At each arm tip a thruster hangs below a block of foam. This part sits between them, holds the foam up and passes the thrust into the arm.

Origin on the tip's axis, x pointing outward:
- above: foam 114 mm across, which must lie flat; a 20 mm post on the axis with an M6 thread in its end
- two M6 bolts from the arm at (25, ±30), inside 14 mm spacers that stand on this part
- below: the thruster's flange, 5 thick, 38 along y and 60 along x, with four 4.5 mm holes at (±23, ±12); its nuts are underneath, and it is open round the axis, 26 mm wide, which leaves room for the head of the post's screw under this part

Thrust peaks at 50 N along y, either way, 90 mm below this part's underside. It is always under water, often salt, and touches stainless fasteners. We need 40 a year.

The thrust tips the flange with 50 x 90 = 4,500 N mm. Across a row of flange holes, a 4 mm plate has about 93 mm of width left, so a section modulus of 249 mm³ and 18 MPa. That is low for 5052-H32, which also stands up well to seawater.

It is a flat disc 114 mm across, the same as the foam, so it supports it to the edge. Flat sheet with seven holes suits laser cutting at this volume. Three holes of 6.6 mm take the post's screw and the arm's bolts. The four flange holes are countersunk from above for M4, because the foam needs a flat bed. The sink is 2.2 deep and leaves 1.8 of straight hole.

After tumbling, the plate is powder coated, in the holes as well, to keep stainless steel and wet aluminium apart.

The model, in build123d:

```python
"""Tip plate."""

from build123d import *

TIP_PLATE_T = 4
ARM_R = 450
TIP_D = 114
M4_CLEAR = 4.5
M6_CLEAR = 6.6
SUNK_HEAD = {3: 6.72, 4: 8.96, 5: 11.2, 6: 13.44}  # ISO 10642
TIP_BOLTS = ((475, -30), (475, 30))
FLANGE_SCREW = (12, 23)
UP = (Align.CENTER, Align.CENTER, Align.MIN)


def corners(x, y, at=(0, 0)):
    """Four points, one in each quarter about a middle."""
    return [(at[0] + i * x, at[1] + j * y) for i, j in ((1, 1), (-1, 1), (-1, -1), (1, -1))]


TIP_HOLES = [(x - ARM_R, y) for x, y in TIP_BOLTS]
FLANGE_HOLES = corners(FLANGE_SCREW[1], FLANGE_SCREW[0])

with BuildPart() as plate:
    Cylinder(TIP_D / 2, TIP_PLATE_T, align=UP)
    with Locations((0, 0), *TIP_HOLES):
        Hole(M6_CLEAR / 2)
    with Locations(*[(x, y, TIP_PLATE_T) for x, y in FLANGE_HOLES]):
        CounterSinkHole(M4_CLEAR / 2, SUNK_HEAD[4] / 2, counter_sink_angle=90)

result = plate.part
```
